The right foot of a travelling mast rests on two linear rail blocks and carries the drive that moves it. Design that foot; 20 a year, in site dust.

Datum: the rail's axis, midway between the blocks, at their top faces; u outward, v rearward.
- Blocks: v ±200, tops 60 x 70 mm, M8 threads on 40 x 40, 10 mm deep. M8 x 25 screws must enter 9 mm.
- Gearbox, standing on top: axis u 39, v 2; 60 mm body, 40 mm pilot, four M5 on a 52 mm circle. Its shaft collar of 20 mm points down, to a pinion 44 mm across whose top is 3 mm under the datum.
- A rack below the outer edge has its top 3 mm under the datum. A wall stands at u 81.
- The mast's 20 mm wings join the inner edge at u -55, from v -115 to -95 and -55 to -35, and lie on top. A 20 mm web joins below that edge.
- Switch faces at u 73, v -985 and +240, 6.5 mm above the datum, sensing at 3 mm. Travel is 805 mm forward and 110 mm back; trip 5 mm before each end.

At full reach the front block takes 15 kN down and the rear one 8 kN up. The drive pushes with 2 kN.

The wings and web make this foot part of a steel mast, so it is a 20 mm S355 plate, laser-cut and welded in. Everything that must be true has to be cut afterwards, because welding pulls the plate out of flat.

The plate is 500 mm long and reaches over both blocks. Each block lies in a pocket 1.5 mm deep, and the screw heads in spot faces 2.5 mm deep. That leaves 16 mm under the head, so an M8 x 25 screw enters 9 mm. The rear block's 8 kN pull is 2 kN a screw.

A lobe 90 mm long carries the gearbox. It stops at u 73, 8 mm short of the wall, and passes 1.5 mm above the rack. The gearbox sits in a 40 mm recess and is held by countersunk screws from below, where the pinion leaves no room for heads. On the raw plate the rim of its 60 mm body could tilt the pinion on the rack, so it stands on a face 64 mm across and 0.5 mm deep, milled round the recess after welding. The recess goes 3.5 mm deeper from there. That puts the pinion's top 3.5 mm under the datum instead of 3 mm, which does no harm: 19.5 mm of its 20 mm face still meets the rack.

Two 24 mm wide tongues run out to u 70 and trip the switches directly, so no separate targets need setting.

The model, in CadQuery:

```python
"""The mast's right foot. The brief's datum lies at x -335, y 1110, z 1.5; u points to -x and v to +y. The plate's underside is z = 0."""

import cadquery as cq

CLEAR = {3: 3.4, 4: 4.5, 5: 5.5, 6: 6.6, 8: 9, 10: 11, 12: 13.5}  # ISO 273, medium
SUNK_HEAD = 2.24  # ISO 10642: head over thread
LEAD_IN = 0.5  # chamfer at the mouth of every seat
LEDGE_Z = 260
SPINE_IN = 416
DECK_IN = 412
PINION_TEETH = 20
GEAR_60 = (60, 40, 52, 5, 14)
GEAR_SEAT_D, GEAR_SINK = 64, 0.5  # the gearbox's rim stands on a face that is milled after welding
BLOCK_W = 60
BLOCK_H = 45
BLOCK_HOLES = 40
SPOT_D = 14
SPOT_DEEP = 2.5
SEAT = 2
BLOCK_SEAT, BLOCK_SINK, BLOCK_SEAT_R = (90, BLOCK_W + 0.2), 1.5, 8  # each block lies in a pocket that is milled after welding
REACH_X = 335
BED_H = 20
REACH_RAIL_Z = LEDGE_Z + BED_H - SEAT
REACH_BLOCK_Y = (910, 1310)
REACH_OUT, REACH_IN = 805, 110  # travel forward and back
SHOE_Z, PLATE = REACH_RAIL_Z + BLOCK_H - BLOCK_SINK, 20
SHOE_Y = (860, 1360)
SHOE_IN = 280
SHOE_OUT = 365
RACK_M = 2
RACK = 20
PINION_AT = (-DECK_IN + RACK - RACK_M + RACK_M * PINION_TEETH / 2, 1112)
SWITCH_T = 8
REACH_SWITCH = ((125, SHOE_Z + 8), (1350, SHOE_Z + 8))
DOG_W, DOG_GAP, DOG_EARLY = 24, 3, 5  # a dog passes its end switch at 3 of the 8 mm that it senses, and trips it 5 before the buffer


def grid(dx, dy, nx=2, ny=2, at=(0, 0)):
    return [(at[0] + dx * (i - (nx - 1) / 2), at[1] + dy * (j - (ny - 1) / 2)) for i in range(nx) for j in range(ny)]


def area(u0, u1, v0, v1):
    """A piece of the plate between limits."""
    return cq.Workplane("XY").box(u1 - u0, v1 - v0, PLATE, centered=False).translate((u0, v0, 0))


SHOE_SCREWS = [p for y in REACH_BLOCK_Y for p in grid(BLOCK_HOLES, BLOCK_HOLES, at=(REACH_X, y))]

(x, y), dog = PINION_AT, SWITCH_T + DOG_GAP - SPINE_IN
front, rear = REACH_SWITCH[0][0] + REACH_OUT - DOG_EARLY, REACH_SWITCH[1][0] - REACH_IN + DOG_EARLY

shoe = (
    area(-SHOE_OUT, -SHOE_IN, *SHOE_Y)
    .union(area(4 - DECK_IN, -SHOE_IN, y - 45, y + 45).edges("|Z").fillet(10))  # seat of the reach gearbox
    .union(area(dog, -SHOE_OUT, front, front + DOG_W))  # dogs for the two end switches
    .union(area(dog, -SHOE_OUT, rear - DOG_W, rear))
)

shoe = (
    shoe.faces(">Z").workplane(origin=(0, 0, PLATE))
    .pushPoints([(-u, v) for u, v in SHOE_SCREWS])
    .cboreHole(CLEAR[8], SPOT_D, SPOT_DEEP)
)

# seat of the gearbox, with its lead-in
shoe = (
    shoe.faces(">Z").workplane(origin=(x, y, PLATE))
    .cboreHole(24, GEAR_60[1], GEAR_SINK + 3.5)
    .faces(">Z").workplane(origin=(x, y, PLATE))
    .circle(GEAR_SEAT_D / 2).cutBlind(-GEAR_SINK)
    .edges("%CIRCLE")
    .filter(lambda e: abs(e.radius() - GEAR_60[1] / 2) < 0.01 and e.Center().z > PLATE - 2 * GEAR_SINK)
    .chamfer(LEAD_IN)
)

# countersunk screws of the gearbox, from below
shoe = (
    shoe.faces("<Z").workplane(origin=(x, y, 0))
    .polarArray(GEAR_60[2] / 2, 45, 360, 4)
    .cskHole(CLEAR[5], SUNK_HEAD * 5, 90)
)

# pockets for the rail blocks
pocket = cq.Sketch().rect(BLOCK_SEAT[1], BLOCK_SEAT[0]).vertices().fillet(BLOCK_SEAT_R).reset()
pockets = (
    cq.Workplane("XY")
    .pushPoints([(-REACH_X, v) for v in REACH_BLOCK_Y])
    .placeSketch(pocket)
    .extrude(BLOCK_SINK)
)
shoe = shoe.cut(pockets)

result = shoe
```
